Each gripper has two of these jaw carriers, back to back on its centre plane. From the underside of a head 70 mm long, each has a space 12 wide and 18.7 high, with a rib on the outer wall, 3.5 deep, from z = 3.53 to 10.97. It moves 4 mm either way. A crank, 2.1 to 5.9 mm from the centre plane, drives it with a round nose 5.88 mm across at z = 4.3, 22.75 mm from the middle; forks and a rod come down to z = 7.3 near the middle. There the rod's drive pin, 4 mm across, is put in from the side across one of the two carriers at z = 19.1, and a 4 mm plug then stays in its hole. Below the head, on the gripper's centre plane, it carries a finger by an M8 screw at z = -9.2 and two 3 mm dowels at (7.3, 4) and (-7.3, -4) from it, on a seat 25.5 mm from the middle. The finger is loaded with 286 N at z = -52.6. Each end takes an M2.5 screw for a switch flag. Greased; 800 a year.

The finger's load tilts the slider, so it should use the whole guide. At 80 mm long it covers the 70 mm head at both ends of its travel. A groove 7.5 high and 4 deep runs on the rib.

A recess 6.1 mm deep makes room for crank, forks and rod. Only 1.9 mm of steel is left between it and the groove, so a ridge keeps the full width between notch and middle. The notch is 6 mm wide and flares upwards for the swinging arm.

The block for the finger, 9 x 22 x 16 mm, reaches under the other slider but hangs from this one by a neck of about 10.5 x 9 mm. There 286 N x 52 mm gives about 105 MPa. The corner is undercut with a 1.5 mm radius, clear of the neighbour and of the grinding wheel.

Sliding faces and notch must be hard, so it is 16MnCr5, milled soft, case-hardened and ground to its head.

CAD program (CadQuery, mm):

```python
"""Slider. The near slider at mid-stroke; the far one is the same piece, turned about z."""

from math import radians, tan
import cadquery as cq

PITCH = {2.5: 0.45, 3: 0.5, 4: 0.7, 5: 0.8, 8: 1.25}
DRILL_POINT = 140
DRILL_PAST_TAP = 2  # pitches of core hole under each blind thread
EDGE = 0.3
QUENCH_R = 0.5  # inside corners of hardened pieces
THICK = 40
PIVOT_X = 22.75
SLIDER_L, SLIDER_W, SLIDER_H, SLIDER_DROP = 80, 12, 19, 0.5
GROOVE_Z, GROOVE_H, GROOVE_DEPTH = 3.5, 7.5, 4
GUIDE_PLAY = 0.04
GUIDE_GAP = 0.2  # where nothing bears: over the sliders, and beside the cranks
SLIDER_TOP = SLIDER_H - SLIDER_DROP
FLAG_THREAD, FLAG_Y, FLAG_Z, FLAG_SINK = 2.5, 3.3, 16, 3.1  # for a switch flag in each end
FLAG_DEPTH = 4
NOTCH_Z, NOTCH_TOP, NOTCH_FLARE = 1, 6, 21  # takes the crank's nose; over NOTCH_TOP it widens at that angle
RIDGE_Z, RIDGE_X = 11.5, -12  # between notch and recess the slider keeps its full width beside the guide groove
RECESS_X, RECESS_Z, RECESS_R = (-3, 10), 6.8, 2.2  # the floor under fork and rod
SADDLE_L, SADDLE_Z, SADDLE_R = 16, 16.7, 3.2  # lets the drive pin in, and clears the plug
BLOCK_X, BLOCK_T, BLOCK_W, BLOCK_H, BLOCK_GAP = 16.5, 9, 22, 16, 0.7  # inner face at mid-stroke
BLOCK_Z = -SLIDER_DROP - BLOCK_GAP - BLOCK_H / 2
BLOCK_R = 1  # round the block's root
NECK_R, NECK_RELIEF, NECK_RELIEF_H = 1.5, 0.5, 6  # the corner under the other slider is undercut, clear of that slider and of the wheel
BLOCK_THREAD, BLOCK_SINK = 8, 9
DOWEL_D, DOWEL_AT, DOWEL_SINK = 3, [(7.3, 4), (-7.3, -4)], 3.8
DOWEL_PLAY = 0.05  # in the block: takes up 0.04 between the spacings of the two pairs of holes
CRANK_T = 3.8
CRANK_PLAY = 0.1
NOSE_D = 6
TONGUE_T = 4
CRANK_Y = TONGUE_T / 2 + CRANK_PLAY  # a crank's inner face
RECESS_DEPTH = CRANK_Y + CRANK_T + GUIDE_GAP


def point_of(d):
    """Length of a drill's point."""
    return d / 2 / tan(radians(DRILL_POINT / 2))


def turned(outline):
    """A solid about z from (radius, z) corners."""
    return cq.Workplane("XZ").polyline(outline).close().revolve(360, (0, 0, 0), (0, 1, 0))


def tapped_hole(d, depth, sink):
    """A countersunk blind thread, down from z = 0, with its core hole."""
    core, drilled = d - PITCH[d], depth + DRILL_PAST_TAP * PITCH[d]
    return turned([(0, 0), (sink / 2, 0), (d / 2, (d - sink) / 2), (d / 2, -depth), (core / 2, -depth), (core / 2, -drilled),
                   (0, -drilled - point_of(core))])


def recess_corners():
    """(x, z) along the wall of a slider's recess, from over its top: the flared notch, the ridge, the floor under fork and rod."""
    outer, inner, flare, top = -PIVOT_X - NOSE_D / 2, -PIVOT_X + NOSE_D / 2, tan(radians(NOTCH_FLARE)), SLIDER_TOP + 2 * RECESS_R
    return [(outer - (top - NOTCH_TOP) * flare, top), (outer, NOTCH_TOP), (outer, NOTCH_Z), (inner, NOTCH_Z), (inner, NOTCH_TOP),
            (inner + (RIDGE_Z - NOTCH_TOP) * flare, RIDGE_Z), (RIDGE_X, RIDGE_Z), (RECESS_X[0], RECESS_Z), (RECESS_X[1], RECESS_Z), (RECESS_X[1], top)]


def recess_outline():
    corners = recess_corners()
    return cq.Sketch().polygon([*corners, corners[0]]).vertices().fillet(RECESS_R)


def rounded_rect(width, height, radius):
    return cq.Sketch().rect(width, height).vertices().fillet(radius)


def slider_pocket(outline, depth, corner):
    """A pocket in a slider's inner side, from an outline in x and z; its floor lies at y = -depth and has that radius."""
    return (
        cq.Workplane("XZ", origin=(0, -depth, 0))
        .placeSketch(outline)
        .extrude(-(depth + BLOCK_W))
        .faces("<Y").edges().fillet(corner)
    )


block_mid = -BLOCK_X - BLOCK_T / 2

# Bar and jaw block, rounded where they meet; then the bar is cut to its width
block = (
    cq.Workplane("XY", origin=(block_mid, 0, -SLIDER_DROP))
    .rect(BLOCK_T, BLOCK_W)
    .extrude(-BLOCK_GAP - BLOCK_H)
    .edges("|Z").chamfer(EDGE)
    .faces("<Z").edges().chamfer(EDGE)
)
root = cq.selectors.BoxSelector(
    (block_mid - BLOCK_T, -BLOCK_W / 2 - 1, -SLIDER_DROP - 0.1),
    (block_mid + BLOCK_T, BLOCK_W / 2 + 1, -SLIDER_DROP + 0.1),
)
slider = (
    cq.Workplane("XY", origin=(0, 0, -SLIDER_DROP))
    .box(SLIDER_L, THICK, SLIDER_H, centered=(True, True, False))
    .union(block)
    .edges(root).fillet(BLOCK_R)
)
inner_side = cq.Workplane("XY", origin=(0, (THICK - GUIDE_PLAY) / 2, SLIDER_H / 2 - SLIDER_DROP)).box(2 * SLIDER_L, THICK, SLIDER_H)
outer_side = cq.Workplane("XY", origin=(0, GUIDE_PLAY / 2 - SLIDER_W - THICK / 2, 0)).box(2 * SLIDER_L, THICK, 2 * SLIDER_H)
slider = slider.cut(inner_side).cut(outer_side).edges("|Z").edges(">Z").chamfer(EDGE)

# The block reaches under the other slider, and clears it by BLOCK_GAP
relief = (
    cq.Sketch()
    .push([(block_mid, BLOCK_Z + (BLOCK_H + NECK_RELIEF_H) / 2)])
    .slot(BLOCK_T + 2 * BLOCK_R, NECK_RELIEF_H)
)
slider = slider.cut(slider_pocket(relief, NECK_RELIEF, NECK_R))

# Guide groove, flared at both ends to find the rib
groove_mid = GROOVE_Z + GROOVE_H / 2
groove = rounded_rect(2 * GROOVE_DEPTH, GROOVE_H, QUENCH_R)
groove_mouth = rounded_rect(2 * (GROOVE_DEPTH + EDGE), GROOVE_H + 2 * EDGE, QUENCH_R + EDGE)
slider = slider.cut(
    cq.Workplane("YZ", origin=(0, -SLIDER_W, groove_mid)).placeSketch(groove).extrude(SLIDER_L, both=True)
)
for way in (1, -1):
    flare = (
        cq.Workplane("YZ", origin=(way * SLIDER_L / 2, -SLIDER_W, groove_mid))
        .placeSketch(groove_mouth, groove.moved(cq.Location(cq.Vector(0, 0, -way * EDGE))))
        .loft(ruled=True)
    )
    slider = slider.cut(flare)

# Room for crank and rod, with the notch that the crank's nose drives, and the saddle across the top
slider = slider.cut(slider_pocket(recess_outline(), RECESS_DEPTH, QUENCH_R))
saddle = (
    cq.Workplane("XZ", origin=(0, 0, SADDLE_Z + SLIDER_H / 2))
    .placeSketch(rounded_rect(SADDLE_L, SLIDER_H, SADDLE_R))
    .extrude(SLIDER_W)
)
slider = slider.cut(saddle)

for x, way in ((-BLOCK_X, 1), (-BLOCK_X - BLOCK_T, -1)):
    face = cq.Workplane(cq.Plane(origin=(x, 0, BLOCK_Z), xDir=(0, way, 0), normal=(way, 0, 0)))
    slider = slider.copyWorkplane(face).cskHole(BLOCK_THREAD, BLOCK_SINK, 90, depth=BLOCK_T)
    slider = (
        slider.copyWorkplane(face)
        .pushPoints([(way * y, z) for y, z in DOWEL_AT])
        .cskHole(DOWEL_D + DOWEL_PLAY, DOWEL_SINK, 90, depth=BLOCK_T)
    )

flag_hole = tapped_hole(FLAG_THREAD, FLAG_DEPTH, FLAG_SINK).val()
for way in (1, -1):
    end = cq.Plane(origin=(way * SLIDER_L / 2, -FLAG_Y, FLAG_Z), xDir=(0, way, 0), normal=(way, 0, 0))
    slider = slider.cut(cq.Workplane(obj=flag_hole.moved(end.location)))

result = slider
```
